Each end of a kettle's handle is closed by one of these, so the yearly need is 40,000. It tightens an M4 rod that clamps a steel strap against the inside of a plastic grip, and it is in plain view.

Distances run outwards from the strap's outer face. A spring washer, 7 mm outside and 4.1 mm bore, lies on the strap and is 1.2 mm thick when pressed flat. The rod ends at 6.0 mm. The washer sits in a round hole in the grip, 7.1 mm wide, whose mouth is at 3.75 mm. The nut must not press on the grip's end, and the grip shrinks a little with age.

Tightening is by a 7 mm spanner to 1 Nm, which pulls the rod with about 1,250 N. The nut meets steam and washing water.

A 7 mm hexagon can't enter a 7.1 mm hole, because its corners are wider. So the nut has a round neck, 6 mm across and 5.5 mm long, that goes in and bears on the spring washer. The head then starts 2.95 mm outside the grip and never presses on the plastic, even after the plastic has shrunk.

With the washer flat, the rod enters the nut by 4.8 mm, nearly seven turns of thread. The thread is 5.9 mm deep, so the nut clamps before the rod reaches its end. The drilled hole goes on to 8 mm, three pitches further, for the tap. Round the thread the neck keeps a 1 mm wall: 1,250 N over 15.7 mm² is 80 MPa, which 304 stainless carries.

The closed end is slightly domed and covers the rod. Cold heading from wire suits 40,000 a year; the hexagon is then trimmed, and the hole drilled and tapped.

The model, in CadQuery:

```python
"""Cap nut. Z runs outwards from the neck's bearing face, which lies 1.2 mm outside the strap, on the flat washer."""

import cadquery as cq

NUT_L, NECK_D, NECK_EDGE = 10, 6, 0.2
HEAD_AF, HEAD_D, HEAD_H, HEAD_EDGE, DOME_H, DOME_R = 7, 7.9, 4.5, 0.7, 0.7, 9
THREAD = 4
PITCH = 0.7
TAP_DEPTH = 5.9
DRILL_DEPTH = 8


def profile(rows):
    """The upright face inside an outline, which is rows of (r, z, radius of that corner)."""
    points = [row[:2] for row in rows]
    face = cq.Sketch().polygon(points + points[:1])
    for r, z, radius in rows:
        if radius:
            face = face.reset().vertices(cq.selectors.NearestToPointSelector((r, z, 0))).fillet(radius)
    return face.reset()


NUT = [(0, 0, 0), (NECK_D / 2, 0, NECK_EDGE), (NECK_D / 2, NUT_L - HEAD_H, NECK_EDGE),
       (HEAD_D / 2, NUT_L - HEAD_H, HEAD_EDGE), (HEAD_D / 2, NUT_L - DOME_H, HEAD_EDGE), (HEAD_D / 6, NUT_L, DOME_R),
       (0, NUT_L, 0)]

nut = cq.Workplane("XZ").placeSketch(profile(NUT)).revolve(360, (0, 0, 0), (0, 1, 0))
hexagon = (
    cq.Workplane("XY")
    .transformed(rotate=(0, 0, 30))
    .polygon(6, HEAD_AF, circumscribed=True)
    .extrude(NUT_L)
)
nut = nut.intersect(hexagon)
nut = nut.cut(cq.Workplane("XY").circle(THREAD / 2).extrude(TAP_DEPTH))
nut = nut.cut(cq.Workplane("XY").circle((THREAD - PITCH) / 2).extrude(DRILL_DEPTH))

result = nut
```
